On a drone's camera mount, a 25 mm carbon tube is gripped between a fixed half clamp and this removable half. The fixed half is 8 mm long along the tube, ends 0.25 mm short of the plane through the tube's axis, and has M3 threads square to that plane, 17.5 mm above and below the axis. At 2 g the tube may push on the clamp with 400 N in any direction across its axis; the tube must not be drilled or crushed, mass counts because the clamp rolls with the camera about 160 mm off the roll axis, and 240 are needed a year.

A half ring with two ears spreads the grip round the tube, so the carbon needs no hole. I mill it from 7075, which allows a thin, light section.

The ring has a 12.5 mm inner radius and a 2 mm wall, and is 8 mm long to match the fixed half. It also ends 0.25 mm short of the middle plane. The 0.5 mm gap lets the screws close the halves on the tube before their faces meet.

The ears are 6.25 mm thick, with 3.2 mm holes 17.5 mm from the axis. If the full 400 N pulls the cap away, each side takes 200 N. The gap stays open, so the ring carries the screws' own pull too. Tightened to 0.12 N m, with threadlocker, each screw pulls about 0.12 / (0.2 × 0.003) = 200 N, which keeps the cap on the tube. At worst the two add up to 400 N a side. The ring then sees 400 / (2 × 8) = 25 MPa in tension. Where it leaves the ear, 5.7 mm inside the screw line, bending adds at most 6 × 400 × 5.7 / (8 × 2²) = 428 MPa. Together that is 453 MPa, 90% of the alloy's 503 MPa yield, so the screws must not be set tighter: the 1 N m or so that is usual for M3 would bend the ears and could crush the tube. A 2.2 mm radius joins ear and ring.

The model, in build123d:

```python
"""Fork cap."""

from build123d import *

BOTH = (1, -1)
M3_FREE = 3.2
SPLIT = 0.5  # gap left between clamp halves
CORNER = 2.2  # milled inside corners
TUBE_D = 25
FORK_CLAMP_T = 8
FORK_RING, FORK_PINCH, FORK_EAR, FORK_EAR_T = TUBE_D / 2 + 2, 17.5, 21, 6.5  # from the tube's axis
FOOT = (Align.CENTER, Align.CENTER, Align.MIN)
X = Vector(1, 0, 0)
Z = Vector(0, 0, 1)
CUT = Mode.SUBTRACT


def panel(u0, u1, v0, v1, radius=0, mode=Mode.ADD):
    with Locations(((u0 + u1) / 2, (v0 + v1) / 2)):
        if radius:
            RectangleRounded(abs(u1 - u0), abs(v1 - v0), radius, mode=mode)
        else:
            Rectangle(abs(u1 - u0), abs(v1 - v0), mode=mode)


def blend(sketch, radius, spots):
    """Rounds the sketch's corner that lies nearest to each spot."""
    fillet([sketch.vertices().sort_by_distance((*spot, 0))[0] for spot in spots], radius)


def boss(d, length, spots, along=Z, mode=Mode.ADD):
    with Locations(*[Plane(spot, z_dir=along) for spot in spots]):
        Cylinder(d / 2, length, align=FOOT, mode=mode)


def drill(d, depth, spots, along=-Z, mouth=0):
    """Flat-ended holes from the spots inward; mouth is the diameter of a 90 degree countersink or lead-in."""
    boss(d, depth, spots, along, CUT)
    if mouth:
        with Locations(*[Plane(spot, z_dir=along) for spot in spots]):
            Cone(mouth / 2, d / 2, (mouth - d) / 2, align=FOOT, mode=CUT)


def fork_half():
    """Half a disc on the -x side of the tube's axis, with an ear above and below; the bore is cut later."""
    with BuildSketch() as shape:
        Circle(FORK_RING)
        panel(-FORK_EAR_T, FORK_EAR_T, -FORK_EAR, FORK_EAR, 1)
        blend(shape, CORNER, [(-FORK_EAR_T, s * TUBE_D / 2) for s in BOTH])
        panel(-SPLIT / 2, TUBE_D, -TUBE_D, TUBE_D, mode=CUT)
    return shape.sketch


with BuildPart() as part:
    with BuildSketch(Plane.XZ):
        add(fork_half())
        Circle(TUBE_D / 2, mode=CUT)
    extrude(amount=FORK_CLAMP_T / 2, both=True)
    drill(M3_FREE, FORK_EAR_T, [(0, 0, s * FORK_PINCH) for s in BOTH], -X)

result = part.part
```
